A complete rack goes into an outdoor charging column through a front opening 628 mm wide and 1,687 high, and this is its front wall; 1,000 a year. With x from the cabinet's middle, depth from its front face and height from the ground, it stands on the floor at 100 over M6 threads at x -256 and 258, 109 deep, carries half the weight of six 15 kg modules on rails spot-welded to it at 91 deep, from 1,020 up at a pitch of 96, and takes their faces' screws from the left at 80 deep in the plane x -285. It also carries a 27 kg plate of DC gear in front, at x -235 and 238 (150 above and below 1,300) and x 90 (255 above and below), joins shelves at 1,001 and 1,605 and insulating combs at 1,080, 1,272, 1,368 and 1,560, and leaves the mains gear below 986 open to the front. From the left it also takes the screws of an air partition (80 deep, at 200, 600 and 990) and a top baffle (80 deep, at 1,602). A side baffle lies against its left face, held by tapping screws that pass through the wall from the right (60 deep, at 220, 780 and 1,605). On its front it holds cable clamps at x -272 (at 1,084 and 1,468) and a wiring duct at x -249 (screws at 220 and 820). The right door switch's cable passes through its right edge, 107 deep and 150 up.

The wall has to carry modules above and leave the mains gear open below. I cut an arch 475 wide up to a height of 992, which leaves a leg at each side, 50 and 45 wide. Wall, legs and feet are one 2.5 mm galvanised sheet, 570 wide and 1,514 high, cut by laser and folded. It passes the front opening with room to spare.

The left edge is folded forward, from 91 to 44 deep. Its outer face lies in the plane x -285, where the module faces are screwed on at 80 deep. The right edge is folded back by 35. Both folds also stiffen the legs.

Each leg ends in a foot, 26 wide and 34 deep, with a 7 mm hole for its M6 bolt. Holes of 7.1 take pressed-in standoffs for the modules' screws and the DC plate. The six for the modules end only 2.5 before the left bend, where folding would pull them oval, so they are cut at 5 and drilled out to 7.1 after folding.

With the wall's own 11 kg, the load is (45 + 27 + 11) x 9.81 = 814 N. Even if the right leg carried it all, its 165 mm² beside the cable hole would see 4.9 N/mm². A leg 892 high would sooner buckle: with a least second moment of area of 11,000 mm⁴ and both ends pinned, at π² x 210,000 x 11,000 / 892² = 28,700 N, 35 times the load.

The part in CadQuery (millimetres):

```python
"""Rack front wall."""

import cadquery as cq

BOTH = (-1, 1)
THICK = 3  # gauge of the cabinet's floor; this wall's is RACK_T
PLINTH = 97
FLOOR = PLINTH + THICK
SWITCH_Y, SWITCH_Z = 107, 150
RACK_HALF, RACK_Y, RACK_WIDE, RACK_T = 285, 234, 286, 2.5
RACK_FRONT = RACK_Y - RACK_WIDE / 2
RACK_Z, RACK_MID, BAFFLE_Y, ARCH_X = (992, 1614), 1300, 44, (-235, 240)
BAY_PITCH = 96
BAY_Z = [1020 + k * BAY_PITCH for k in range(6)]
MODULE_HIGH = 88
EAR_HOLE = 154
COMB_Z = [BAY_Z[k] + 60 for k in (0, 2, 3, 5)]
LEG_X = -249
CLEAT_X = -272
CLEAT_Z = [BAY_Z[k] + 64 for k in (0, 4)]
DUCT_LONG = 672

# Places on the left folded edge, as y and z
EAR_Y = RACK_Y - EAR_HOLE
EAR_HOLES = [(EAR_Y, z + MODULE_HIGH / 2) for z in BAY_Z]
PARTITION_SCREWS = [(EAR_Y, z) for z in (200, 600, 990)]
TOP_BAFFLE_SCREWS = [(EAR_Y, 1602)]
SIDE_BAFFLE_SCREWS = [(BAFFLE_Y + 16, z) for z in (220, 780, 1605)]

# Places on the wall, as x and z
LEDGE_X = -50
SHELF_HOLES = [(LEDGE_X + x, z) for x in (-170, 0, 170) for z in (RACK_Z[0] + 9, RACK_Z[1] - 9)]
COMB_HOLES = [(x, z) for x in (203, 223) for z in COMB_Z]
DC_PLATE_SCREWS = [(x, RACK_MID + s * up) for x, up in ((-235, 150), (238, 150), (90, 255)) for s in BOTH]
CLEAT_POSTS = [(CLEAT_X, z) for z in CLEAT_Z]
DUCT_SCREWS = [(LEG_X, 520 + s * (DUCT_LONG - 72) / 2) for s in BOTH]

FOOT_X, FOOT_WIDE, FOOT_LONG = (-256, 258), 26, 34
FOOT_SCREWS = [(x, RACK_FRONT + 18) for x in FOOT_X]


def bend(body, inner, outer):
    """Rounds a fold of the sheet; the inside radius is one thickness."""
    body = body.edges(cq.selectors.NearestToPointSelector(inner)).fillet(RACK_T)
    return body.edges(cq.selectors.NearestToPointSelector(outer)).fillet(2 * RACK_T)


def drill(plane, origin, places, d):
    """Holes through one thickness of sheet."""
    return cq.Workplane(plane, origin=origin).pushPoints(places).circle(d / 2).extrude(RACK_T)


face = RACK_FRONT - RACK_T
inside = RACK_HALF - RACK_T
middle = (FLOOR + RACK_Z[1]) / 2

# Wall with its left edge folded to the front and its right edge to the rear
wall = (
    cq.Workplane("XY", origin=(0, 0, FLOOR))
    .polyline([
        (-inside, BAFFLE_Y), (-inside, face), (RACK_HALF, face), (RACK_HALF, face + 35),
        (inside, face + 35), (inside, RACK_FRONT), (-RACK_HALF, RACK_FRONT), (-RACK_HALF, BAFFLE_Y),
    ])
    .close()
    .extrude(RACK_Z[1] - FLOOR)
)
wall = bend(wall, (-inside, face, middle), (-RACK_HALF, RACK_FRONT, middle))
wall = bend(wall, (inside, RACK_FRONT, middle), (RACK_HALF, face, middle))

# Arch
arch = (
    cq.Workplane("XZ", origin=(0, RACK_FRONT, 0))
    .polyline([(ARCH_X[0], FLOOR), (ARCH_X[1], FLOOR), (ARCH_X[1], RACK_Z[0]), (ARCH_X[0], RACK_Z[0])])
    .close()
    .extrude(RACK_T)
    .edges("|Y and >Z")
    .fillet(6)
)
wall = wall.cut(arch)

# Feet, folded to the rear between reliefs
for x in FOOT_X:
    relief = cq.Workplane("XY").box(
        FOOT_WIDE + 2 * RACK_T, RACK_T, 3 * RACK_T, centered=(True, False, False)
    ).translate((x, face, FLOOR))
    foot = (
        cq.Workplane("YZ", origin=(x - FOOT_WIDE / 2, face, FLOOR))
        .polyline([
            (0, 0), (FOOT_LONG, 0), (FOOT_LONG, RACK_T),
            (RACK_T, RACK_T), (RACK_T, 4 * RACK_T), (0, 4 * RACK_T),
        ])
        .close()
        .extrude(FOOT_WIDE)
    )
    foot = bend(foot, (x, RACK_FRONT, FLOOR + RACK_T), (x, face, FLOOR))
    wall = wall.cut(relief).union(foot)

# Holes in the feet and the folded edges
wall = wall.cut(drill("XY", (0, 0, FLOOR), FOOT_SCREWS, 7))
wall = wall.cut(drill("YZ", (inside, 0, 0), [(SWITCH_Y, SWITCH_Z)], 10))
for places, d in (
    (SIDE_BAFFLE_SCREWS, 5.5),
    (PARTITION_SCREWS + TOP_BAFFLE_SCREWS, 5),
    (EAR_HOLES, 7.1),
):
    wall = wall.cut(drill("YZ", (-RACK_HALF, 0, 0), places, d))

# Holes in the wall
for places, d in (
    (CLEAT_POSTS, 5),
    (DUCT_SCREWS, 4),
    (SHELF_HOLES + COMB_HOLES, 5.5),
    (DC_PLATE_SCREWS, 7.1),
):
    wall = wall.cut(drill("XZ", (0, RACK_FRONT, 0), places, d))

result = wall
```
